The front of a floor-standing battery cabinet should look finished, let air in and survive a hand that lifts the 12 kg empty cabinet by it. It closes a case 187 wide and 315 high. Measured in mm from the middle of its bottom edge, four 3.5 mm tapping screws come from behind at (±48, 63) and (±36, 279) and reach 11.8 in. Twelve louvre tiles, 3 thick, snap in from the front in three columns and four rows at 48 x 53, centred 116 up. Their hooks, 6 wide, stand 12 either side of each tile's middle at its top and bottom edges, and catch 10.2 behind the tile's back. A label of 89 x 77 x 0.5 is stuck on, centred 267 up. Two trim strips, 3.8 wide, run the full height at x ±79.3, each with four hooks at a 90 pitch. These are 6 wide and 1.2 thick; their barbs point outward, and catch 10.2 behind the strip's back. The material must be flame retardant; 3,000 sets a year.

One moulding in flame-retardant ABS, with a 2.5 skin and 35 deep, holds every front part without loose screws. Its sides lean 3°, which frees it from the mould, then break into a facet over the last 10 mm, down to a face 175 wide.

The tiles sit in a pocket 4.5 deep, so their frames end 1.5 below the face. Behind them is a lattice of bars 10 deep and 2.3 wide at the seat. The tiles' hooks catch behind its bars, and air passes between them. The label has a shallow recess. The trim lies in two grooves, with slots and catching ribs for its hooks.

The screw bosses have a 2.8 pilot, 13 deep, which holds the 11.8 of screw. They are cored from the front to avoid thick plastic, and tiles and label hide the holes. A 1.6 rib ties each boss to the nearer end, where a lifting hand pulls.

CAD program (build123d, mm):

```python
"""Bezel.

The origin is the middle of its rim, 157.5 above the middle of its bottom edge.
HEIGHT, MID_Z, GRILLE_Z, LABEL_Z and the heights in BOSSES are above the floor, which lies 21 below that edge.
"""

from math import radians, tan
from build123d import *

WIDTH = 187
HEIGHT = 336
BEZEL_D = 35
FOOT_H = 21
SIDES = (-1, 1)
MID_Z = (FOOT_H + HEIGHT) / 2
SKIN, DRAFT, SKIRT_DRAFT, EDGE_R = 2.5, 1, 3, 2
FACET_D, FACE_W = 10, 175
TILE_X, TILE_Z, TILE_COLUMNS, TILE_ROWS, GRILLE_Z = 48, 53, 3, 4, 137
SEAM, TILE_SUNK, TILE_D, GRILLE_CHAMFER = 0.5, 1.5, 3, 1.3
SEAT_D = BEZEL_D - TILE_SUNK - TILE_D
BAR_W, BAR_D = 2.3, 10  # the lattice behind the tiles
LABEL_W, LABEL_H, LABEL_R, LABEL_T, LABEL_Z = 89, 77, 3.5, 0.5, 288
TRIM_X = 79.3
TRIM_W = 3.8
GROOVE_D = 2
TRIM_HOOKS, TRIM_HOOK_PITCH = 4, 90
BOSS_D = 7
BOSS_PILOT = 2.8
BOSS_GRIP = 13
BOSS_RIB = 1.6
BOSSES = [(s * x, z) for s in SIDES for x, z in ((TILE_X, GRILLE_Z - TILE_Z), (36, 300))]
HOOK_W = 6
HOOK_T = 1.2
HOOK_PLAY = 0.2
UP = (Align.CENTER, Align.CENTER, Align.MIN)


def grid(columns, rows, pitch_u, pitch_v, u=0, v=0):
    return [(u + (i - (columns - 1) / 2) * pitch_u, v + (j - (rows - 1) / 2) * pitch_v) for i in range(columns) for j in range(rows)]


def bezel_block(inset):
    """The faceted body, inset from its outside; x across, y up, z forward from the rim."""
    lean, front, half = tan(radians(SKIRT_DRAFT)), BEZEL_D - inset, (HEIGHT - FOOT_H) / 2 - inset
    plan = [(WIDTH / 2 - inset, 0), (WIDTH / 2 - inset - lean * (BEZEL_D - FACET_D), BEZEL_D - FACET_D - inset / 4), (FACE_W / 2 - 0.6 * inset, front)]
    with BuildPart() as block:
        with BuildSketch(Plane.XZ):
            Polygon(*plan, *[(-x, z) for x, z in plan[::-1]], align=None)
        extrude(amount=HEIGHT, both=True)
        with BuildSketch(Plane.YZ):
            Trapezoid(2 * half, front, 90 - SKIRT_DRAFT, align=UP[1:])
        extrude(amount=WIDTH, both=True, mode=Mode.INTERSECT)
        fillet([e for e in block.edges() if e.center().Z > front - 0.1 or (e.center().Z > 0.1 and abs(e.center().Y) > 1)], EDGE_R if not inset else EDGE_R / 2)
    return block.part


def bezel_skin():
    """The solid bezel with all that is sunk into its front."""
    front, width, height = Plane.XY.offset(BEZEL_D), TILE_COLUMNS * TILE_X + SEAM, TILE_ROWS * TILE_Z + SEAM
    with BuildPart() as skin:
        add(bezel_block(0))
        for rim, depth, taper in ((0, BEZEL_D - SEAT_D, DRAFT), (GRILLE_CHAMFER, GRILLE_CHAMFER + 0.1, 45)):
            with BuildSketch(front), Locations((0, GRILLE_Z - MID_Z)):
                Rectangle(width + 2 * rim, height + 2 * rim)
            extrude(amount=-depth, taper=taper, mode=Mode.SUBTRACT)
        with BuildSketch(front), Locations((0, LABEL_Z - MID_Z)):
            RectangleRounded(LABEL_W + SEAM, LABEL_H + SEAM, LABEL_R + SEAM / 2)
        extrude(amount=-LABEL_T - 0.1, mode=Mode.SUBTRACT)
        with BuildSketch(Plane.XZ), Locations([(s * TRIM_X, BEZEL_D) for s in SIDES]):  # grooves with eased edges
            Rectangle(TRIM_W + 0.3, 2 * GROOVE_D)
            Trapezoid(TRIM_W + 1.4, 1, 45, rotation=180, align=UP[1:])
        extrude(amount=HEIGHT, both=True, mode=Mode.SUBTRACT)
        with Locations([(x, z - MID_Z, BOSS_GRIP) for x, z in BOSSES]):  # the bosses are cored from the front, under tiles and label
            Cone(2, 2 + BEZEL_D * tan(radians(DRAFT)), BEZEL_D, align=UP, mode=Mode.SUBTRACT)
    return skin.part


inner, back, slope = BEZEL_D - SKIN, SEAT_D - BAR_D, tan(radians(DRAFT))
catch = TRIM_X + (HOOK_T + HOOK_PLAY) / 2
with BuildPart() as room:
    add(bezel_block(SKIN))
    with BuildSketch(Plane.XY.offset(BEZEL_D)), Locations((0, GRILLE_Z - MID_Z)):  # backs the grille's pocket
        Rectangle(TILE_COLUMNS * TILE_X + 2 * SKIN, TILE_ROWS * TILE_Z + 2 * SKIN)
    extrude(amount=back - BEZEL_D, taper=DRAFT, mode=Mode.SUBTRACT)
    with BuildSketch(Plane.XZ), Locations([(s * TRIM_X, BEZEL_D) for s in SIDES]):  # backs the grooves
        Trapezoid(TRIM_W + 2 * SKIN, GROOVE_D + SKIN, 90 - SKIRT_DRAFT, rotation=180, align=UP[1:])
    extrude(amount=HEIGHT, both=True, mode=Mode.SUBTRACT)
    with BuildSketch(Plane.XY.offset(back)), Locations(grid(2 * TILE_COLUMNS, TILE_ROWS, TILE_X / 2, TILE_Z, 0, GRILLE_Z - MID_Z)):
        Rectangle(TILE_X / 2 - BAR_W + 2 * BAR_D * slope, TILE_Z - BAR_W + 2 * BAR_D * slope)
    extrude(amount=BAR_D, taper=DRAFT)
    with BuildSketch(Plane.XY.offset(BEZEL_D - GROOVE_D)), Locations(grid(2, TRIM_HOOKS, 2 * (catch + 0.8), TRIM_HOOK_PITCH)):  # ribs that the trim's hooks catch on
        Rectangle(1.6, 2 * HOOK_W)
    extrude(amount=-BAR_D, taper=DRAFT, mode=Mode.SUBTRACT)
    with BuildSketch(Plane.XY.offset(BEZEL_D - GROOVE_D)), Locations(grid(2, TRIM_HOOKS, 2 * (catch - 1.1), TRIM_HOOK_PITCH)):
        Rectangle(2.2, HOOK_W + 1)
    extrude(amount=-SKIN)
    with BuildSketch(Plane.XY.offset(inner)):  # ribs tie each boss to the nearer end, for a hand that lifts by the bezel
        for x, z in BOSSES:
            with Locations((x, z - MID_Z)):
                Rectangle(BOSS_RIB, MID_Z, align=(Align.CENTER, Align.MIN if z > MID_Z else Align.MAX))
    extrude(amount=-inner, taper=DRAFT / 2, mode=Mode.SUBTRACT)
    with Locations([(x, z - MID_Z) for x, z in BOSSES]):
        Cone(BOSS_D / 2, BOSS_D / 2 + inner * slope, inner, align=UP, mode=Mode.SUBTRACT)
        Cone(BOSS_PILOT / 2, BOSS_PILOT / 2 - BOSS_GRIP * slope / 2, BOSS_GRIP, align=UP)
with BuildPart() as bezel:
    add(bezel_skin())
    add(room.part, mode=Mode.SUBTRACT)

result = bezel.part
```
